- Joins two dry tubes of an underwater gripper, and guides the slider that a screw drives along them.
- Datum: the plane where the tubes meet; forward is positive.
- Tubes: 35 outside; bore 32.7 for 9.9 from the joint, then 32.1. Four M2.5 countersunk screws in each, 7 from the joint.
- Slider: 17.96 dia, 31 long, its front travelling from −6.9 to 5.5. A 3 mm pin at −23 runs in its keyway and stops it turning, against 0.9 N m.
- A 3 mm rubber stop ahead of the slider, from 5.5 to 8.5; a 6 mm rod runs on forward through it.
- Screw bearing plate: 31.4 dia, face at −42, three M2.5 screws on a 26.8 circle.
- Rod force 1,150 N, both ways.
- 1.0 MPa of sea water outside the joint.
- 1,500 a year.

Two seals and a sliding bore have to be concentric, so the housing is turned from 6061 bar and anodised.

The bore is 18.06, which gives the slider 0.05 mm all round. It ends at a 3.5 mm web that backs the rubber stop and passes the rod through a 6.2 mm hole. Ahead of the web it opens to 25 mm, leaving 2.3 mm under the O-ring grooves.

Outside, a 32.6 mm land spans the joint and takes the tube screws in blind threads. Beyond it on each side are two grooves for 1.5 mm O-rings, squeezed 17 %. The rings go in past the wider step and never touch a screw hole.

If one row of four tube screws took the whole 1,150 N, each would shear at 85 MPa. The bearing plate's three screws see 113 MPa in tension, in threads 7 mm deep. The key pin presses into a reamed 2.98 hole.

The part in build123d (millimetres):

```python
"""Drive housing. z points forward; the tubes meet at z = -206 (TUBE_JOINT), the brief's datum."""

from math import cos, radians, sin
from build123d import *

GROOVE_W = 2.7
TUBE_L = 182
TUBE_FRONT = -24
TUBE_SCREW = 7
PLUG_R = 16
PLUG_GLAND = 14.8
PLUG_LAND, PLUG_LAND_L, PLUG_GROOVE = 16.3, 9.5, 2  # the screws stand on a step, so that the 1.5 mm O-rings pass their holes untouched
TUBE_JOINT, TUBE_REAR, TUBE_SEALS = TUBE_FRONT - TUBE_L, TUBE_FRONT - 2 * TUBE_L, (12.5, 16)
PUSH_D = 6
SLIDER_STOP = -200.5
BUFFER_T = 3
HOUSING_REAR = -248
SLIDER_R = 9
KEY_Z = -229
DRIVE_PCR = 13.4
PLUG_L = 19
PITCHES = {2: 0.4, 2.5: 0.45, 3: 0.5, 4: 0.7, 5: 0.8, 6: 1}


def polar(r, angle, z=0):
    return Vector(r * cos(radians(angle)), r * sin(radians(angle)), z)


def frame(origin, z_dir, x_dir=None):
    return Plane(origin, x_dir, z_dir).location if x_dir else Plane(origin, z_dir=z_dir).location


def corners(profile):
    """The points of a half section (r, z); a third number chamfers that corner."""
    points = []
    for k, p in enumerate(profile):
        here = Vector(*p[:2])
        near = [Vector(*profile[i % len(profile)][:2]) for i in (k - 1, k + 1)]
        points += [here + (q - here).normalized() * p[2] for q in near] if len(p) > 2 else [here]
    return [(p.X, p.Y) for p in points]


def lathe(profile):
    """A half section turned about z."""
    return Solid.revolve(Face(Wire.make_polygon([(r, 0, z) for r, z in corners(profile)])), 360, Axis.Z)


def grooves(r, root, places, way=1, width=GROOVE_W):
    """Points of O-ring grooves in a spigot, in the order in which a profile passes them."""
    return [p for z in places for p in ((r, z - way * width / 2), (root, z - way * width / 2), (root, z + way * width / 2), (r, z + way * width / 2))]


def hole(at, along, d, depth, **more):
    """A drilled hole. ream: its finished size; sink: a countersink's diameter; spot: (diameter, depth) of a spot face."""
    return dict(at=Vector(at), along=Vector(along).normalized(), d=d, depth=depth, **more)


def tapped(at, along, size, length, pitch=None, through=False, **more):
    pitch = pitch or PITCHES[size]
    return hole(at, along, round(size - pitch, 2), length + pitch * (4 if through else 1.6), tap=size, tap_depth=length + 2 * pitch * through, pitch=pitch, **more)


def drill(holes):
    tools = []
    for h in holes:
        r, depth, mouth = h.get("ream", h["d"]) / 2, h["depth"], h.get("tap", h.get("ream", h["d"])) / 2
        steps = [(mouth, h["tap_depth"]), (r, h["tap_depth"])] if "tap" in h else []
        top = [(h["sink"] / 2 + 0.2, -0.2), (mouth, h["sink"] / 2 - mouth)] if "sink" in h else [(mouth, -0.2)]
        top = [(h["spot"][0] / 2, -0.2), (h["spot"][0] / 2, h["spot"][1]), (mouth, h["spot"][1])] if "spot" in h else top
        tools.append(frame(h["at"], h["along"]) * lathe([(0, -0.2), *top, *steps, (r, depth), (0, depth + 0.3 * h["d"])]))
    if tools:
        add(tools, mode=Mode.SUBTRACT)


THIRDS = (0, 120, 240)
UP = Vector(0, 0, 1)
QUARTERS = (0, 90, 180, 270)
radial = lambda r, z: [(polar(r, a, z), -polar(1, a)) for a in QUARTERS]
TUBE_SCREWS = [TUBE_FRONT - TUBE_SCREW, TUBE_JOINT + TUBE_SCREW, TUBE_JOINT - TUBE_SCREW, TUBE_REAR + TUBE_SCREW]
plug_holes = lambda *places: [tapped(*p, 2.5, 4.6, sink=2.8) for z in places for p in radial(PLUG_LAND, z)]


def tube_plug(mouth, way):
    """What enters a tube, from the screws' step over two O-ring grooves to its end."""
    step = mouth + way * PLUG_LAND_L
    return [(PLUG_LAND, step), (PLUG_R, step + way * 0.8), *grooves(PLUG_R, PLUG_GLAND, [mouth + way * z for z in TUBE_SEALS], way, PLUG_GROOVE), (PLUG_R, mouth + way * PLUG_L, 0.6)]


HOUSING_FRONT, HOUSING_HOLLOW, BUFFER_SEAT = TUBE_JOINT + PLUG_L, 12.5, SLIDER_STOP + BUFFER_T
HOUSING_WEB = BUFFER_SEAT + 3.5
HOUSING = [(HOUSING_HOLLOW, HOUSING_FRONT, 0.4), *tube_plug(TUBE_JOINT, 1)[::-1], *tube_plug(TUBE_JOINT, -1)[:-1], (PLUG_R, TUBE_JOINT - PLUG_L), (PLUG_R - 0.3, TUBE_JOINT - PLUG_L - 0.6), (PLUG_R - 0.3, HOUSING_REAR, 0.8),
           (SLIDER_R + 0.03, HOUSING_REAR, 0.5), (SLIDER_R + 0.03, BUFFER_SEAT), (PUSH_D / 2 + 0.1, BUFFER_SEAT), (PUSH_D / 2 + 0.1, HOUSING_WEB), (HOUSING_HOLLOW, HOUSING_WEB)]
DRIVE_SCREWS = [polar(DRIVE_PCR, a + 30) for a in THIRDS]
HOUSING_HOLES = [*plug_holes(*TUBE_SCREWS[1:3]), *(tapped(p + UP * HOUSING_REAR, UP, 2.5, 7) for p in DRIVE_SCREWS), hole((0, PLUG_R - 0.3, KEY_Z), (0, -1, 0), 2.8, 8, ream=2.98)]
profile = HOUSING
holes = HOUSING_HOLES

with BuildPart() as piece:
    add(lathe(profile))
    drill(holes)

result = piece.part
```
